Rain and spray collect in a gutter round a boat's deck hatch. Four drains must lead this water down through the closed space under the deck and out below, without letting any into the hull.

- Lower neighbour: a level ASA floor 2.8 mm thick, open to the air beneath, with a 14 mm hole for each drain.
- Upper neighbour: the underside of the gutter, nominally 18.2 mm above the floor's inside face. Both shells are formed from sheet, so this distance and the alignment scatter by about a millimetre.
- The gutter is drilled 10 mm at each drain while the deck is fitted dry; the deck then comes off once more, to be bonded.
- Clear bore 10 mm, so that small debris passes.
- The joints cannot be reached after the deck is on.
- Salt water; 240 a year.

The drain has to be tight at both ends although the distance between them varies. I fix one end and let the other float.

Below, a 13.8 mm pilot drops into the 14 mm hole and ends flush with the floor's underside. A shoulder stands on the floor. The piece is ASA, so solvent cement joins it to the ASA floor for good.

Above, the 22 mm barrel stops at 16.2 mm, which leaves 2 mm under the gutter for a bed of elastic sealant. That bed takes up the scatter in height. The broad end face, 6 mm wide round the bore, gives it area and still covers a hole drilled slightly off.

The bore is 10 mm throughout and guides the drill for the deck. Every feature is round and can be reached from one end, so it is turned from rod and parted off in one set-up.

The model, in OpenSCAD:

```openscad
// Scupper. Cemented into the floor; the deck is drilled through it at the dry fit.

$fn = 96;

WALL = 3;
HULL_WALL = 2.8;
PAD_Z = 332;
WET_Z = 292;
BRIDGE_Z = WET_Z + HULL_WALL;
LEAD_IN = 0.5;
LANDING_Z = PAD_Z - 9;
GUTTER_Z = LANDING_Z - 7;
SCUPPER_D = 22;
SCUPPER_BORE = 10;
SCUPPER_SEAT = 14;
SCUPPER_BED = 2;  // its bed of sealant under the deck takes up the shells' scatter

SCUPPER_H = GUTTER_Z - WALL - SCUPPER_BED - BRIDGE_Z;
SCUPPER_PILOT = SCUPPER_SEAT / 2 - 0.1;
SCUPPER_PROFILE = [
    [SCUPPER_PILOT - LEAD_IN, -HULL_WALL],
    [SCUPPER_PILOT, LEAD_IN - HULL_WALL],
    [SCUPPER_PILOT, 0],
    [SCUPPER_D / 2, 0],
    [SCUPPER_D / 2, SCUPPER_H]
];

module scupper() {
    rotate_extrude()
        polygon(concat(
            [[SCUPPER_BORE / 2, -HULL_WALL]],
            SCUPPER_PROFILE,
            [[SCUPPER_BORE / 2, SCUPPER_H]]
        ));
}

scupper();
```
